- Makes a robot's smile glow evenly behind a smoked visor.
- Datum: the middle of the face, on the back of a flat black mask 3 mm thick.
- Smile line, x and y: (0, −94), (±14, −97), (±34, −104), (±58, −107), (±81, −98), (±96, −81).
- Mask: a 9 mm wide slot along that line. Behind it is a board, 1.6 mm thick, with white LEDs.
- Visor: domed. Its outer face stands about 38 mm ahead of the datum in the middle of the smile and about 29 mm near the ends.
- Black liner behind the visor: from 2.6 to 4.6 mm under that outer face, with an 8 mm wide slot along the line. No stray light may show beside it.
- Board, mask and light share screws from behind at (±54, −91).
- No load; the LEDs are mild. 100 a year.

The LEDs are points, and the smile should be a line. The light is therefore a hollow channel with a milky window at its far end. Unpainted PA12 scatters light well, and powder printing makes the bent channel and its domed window in one piece.

The channel is 7.6 mm wide, which leaves 0.2 mm each side in the liner's slot. Its walls are 1.2 mm and the window 2 mm. The window fills the liner's thickness and ends flush with its outer face, so the liner masks the walls and only the line shows. Between LEDs and window lie more than 20 mm of open channel, in which the points blend.

A foot 13 mm wide and 2 mm thick rests on the mask and covers the 9 mm slot. It is as milky and as thick as the window, so it glows too, as do the thinner walls; the black liner hides that light, save in the 0.2 mm gaps at the line's own edge. Two lugs carry posts, 10 mm tall, for the shared screws. Their 2.3 mm holes are 9 mm deep; a 13 mm screw through board and mask enters them by 8.4 mm.

The model, in CadQuery:

```python
"""Smile light."""

import math
import cadquery as cq


def pair(x, *rest):
    return [(x, *rest), (-x, *rest)]


PILOT = {2.9: 2.3, 3.5: 2.8}  # holes for thread-forming screws
PRINT_WALL = 2
BOND = 0.2
DRAFT = 1.5
HEAD = ((-64, 76, 76, 76, 2), (-57, 104, 104, 104, 2), (-50, 132, 135, 122, 2.3), (-38, 158, 162, 138, 2.65), (-19, 176, 182, 150, 2.9), (10, 186, 196, 158, 2.9), (42, 188, 200, 162, 2.8),
        (80, 187, 197, 163, 2.65), (125, 182, 190, 161, 2.55), (175, 174, 178, 154, 2.5), (215, 163, 166, 143, 2.5), (243, 148, 154, 130, 2.5), (263, 127, 138, 113, 2.45),
        (277, 102, 115, 92, 2.35), (285, 70, 79, 66, 2.2), (290, 40, 42, 40, 2), (294, 15, 15, 15, 2))
HEAD_FRONT = tuple((z, -a, a, -face, n) for z, a, face, back, n in HEAD)
FACE_TILT = 14
FACE = cq.Vector(0, -140, 115)
MASK_T = 3
LINER_FROM = 2.6
LINER_TO = 4.6
SMILE, SMILE_W = ((0, -94), (14, -97), (34, -104), (58, -107), (81, -98), (96, -81)), 8
LIGHT_BOSS = 10
SMILE_SCREWS = pair(54, -91)


def smooth(rows):
    """More rows between the given ones, on curves through them."""
    steps = [math.hypot(b[0] - a[0], max(abs(v - u) for u, v in zip(a[1:4], b[1:4]))) for a, b in zip(rows, rows[1:])]
    rates = [[(v - u) / h for u, v in zip(a, b)] for a, b, h in zip(rows, rows[1:], steps)]
    slopes = [rates[0], *([(p * k + q * h) / (h + k) for p, q in zip(a, b)] for a, b, h, k in zip(rates, rates[1:], steps, steps[1:])), rates[-1]]
    middles = [[(u + v) / 2 + h * (p - q) / 8 for u, v, p, q in zip(a, b, m, n)] for a, b, m, n, h in zip(rows, rows[1:], slopes, slopes[1:], steps)]
    return [row for two in zip(rows, middles) for row in two] + [rows[-1]]


def lengths(points):
    """The length of the way along the points, at each of them."""
    run = [0.0]
    for a, b in zip(points, points[1:]):
        run.append(run[-1] + math.dist(a, b))
    return run


def arch(z, x0, x1, depth, n, count=20):
    """Points along half a section, from x1 on the parting over its depth in y to x0; it leans in by the draft."""
    middle, half, lean = (x0 + x1) / 2, (x1 - x0) / 2, abs(depth) * math.tan(math.radians(DRAFT))
    turns = [k * math.pi / 720 for k in range(721)]
    rise = [math.sin(t) ** (2 / n) if 0 < k < 720 else 0 for k, t in enumerate(turns)]
    fine = [(middle + (half - lean * r) * math.copysign(abs(math.cos(t)) ** (2 / n), math.cos(t)), depth * r, z) for t, r in zip(turns, rise)]
    run = lengths(fine)
    points, i = [cq.Vector(fine[0])], 0
    for k in range(1, count):
        s = run[-1] * k / count
        while run[i + 1] <= s:
            i += 1
        a, b = cq.Vector(fine[i]), cq.Vector(fine[i + 1])
        points.append(a + (b - a) * ((s - run[i]) / (run[i + 1] - run[i])))
    return [*points, cq.Vector(fine[-1])]


def tangents(points):
    chords = [b - a for a, b in zip(points, points[1:])]
    return [chords[0], *(a * (b.Length / a.Length) + b * (a.Length / b.Length) for a, b in zip(chords, chords[1:])), chords[-1]]


def half_body(rows, wall):
    """The room within the wall of one half of a body along z, through rows (z, x0, x1, depth, fullness), reaching 1 past the parting."""
    grid, side = [arch(*row) for row in smooth(rows)], math.copysign(1, rows[0][3])
    rising = list(zip(*(tangents(column) for column in zip(*grid))))
    grid = [[p - a.cross(b).normalized() * (side * wall) for p, a, b in zip(ring, tangents(ring), up)] for ring, up in zip(grid, rising)]
    grid = [[cq.Vector(p.x, p.y if 0 < k < len(ring) - 1 else -side, p.z if 0 < i < len(grid) - 1 else ring[0].z) for k, p in enumerate(ring)] for i, ring in enumerate(grid)]
    return cq.Solid.makeLoft([
        cq.Wire.assembleEdges([cq.Edge.makeSpline(ring, parameters=list(range(len(ring)))), cq.Edge.makeLine(ring[-1], ring[0])])
        for ring in grid
    ])


def visor_body(wall):
    """The room in the head's front; z points out of the face plane."""
    return (
        cq.Workplane(obj=half_body(HEAD_FRONT, wall))
        .translate(FACE * -1)
        .rotate((0, 0, 0), (1, 0, 0), FACE_TILT - 90)
    )


def smile_line():
    """A dip to each side of a low crest."""
    points = [*((-x, y) for x, y in SMILE[:0:-1]), *SMILE]
    run = lengths(points)
    line = cq.Edge.makeSpline([cq.Vector(x, y, 0) for x, y in points], parameters=run)
    crest = run[len(SMILE) - 1]
    return cq.Wire.assembleEdges([line.trim(run[0], crest), line.trim(crest, run[-1])])


def smile_prism(width, z, height):
    outline = smile_line().offset2D(width / 2)
    return cq.Workplane("XY").newObject(outline).toPending().extrude(height).translate((0, 0, z))


base = cq.Workplane("XY", origin=(0, 0, MASK_T))

part = smile_prism(SMILE_W - 2 * BOND, MASK_T, 80).intersect(visor_body(LINER_FROM))

# foot and lugs
lugs = base.pushPoints([(x, y - 3.5) for x, y in SMILE_SCREWS]).slot2D(14, 7, 90).extrude(PRINT_WALL)
part = part.union(smile_prism(SMILE_W + 5, MASK_T, PRINT_WALL).union(lugs))

screw_bosses = cq.Workplane("XY", origin=(0, 0, MASK_T)).pushPoints(SMILE_SCREWS).circle(7 / 2).extrude(LIGHT_BOSS)
screw_bores = cq.Workplane("XY", origin=(0, 0, MASK_T)).pushPoints(SMILE_SCREWS).circle(PILOT[2.9] / 2).extrude(LIGHT_BOSS - 1)
part = part.union(screw_bosses).cut(screw_bores)

# light room
part = part.cut(smile_prism(SMILE_W - 2.8, 0, 80).intersect(visor_body(LINER_TO)))

result = part
```
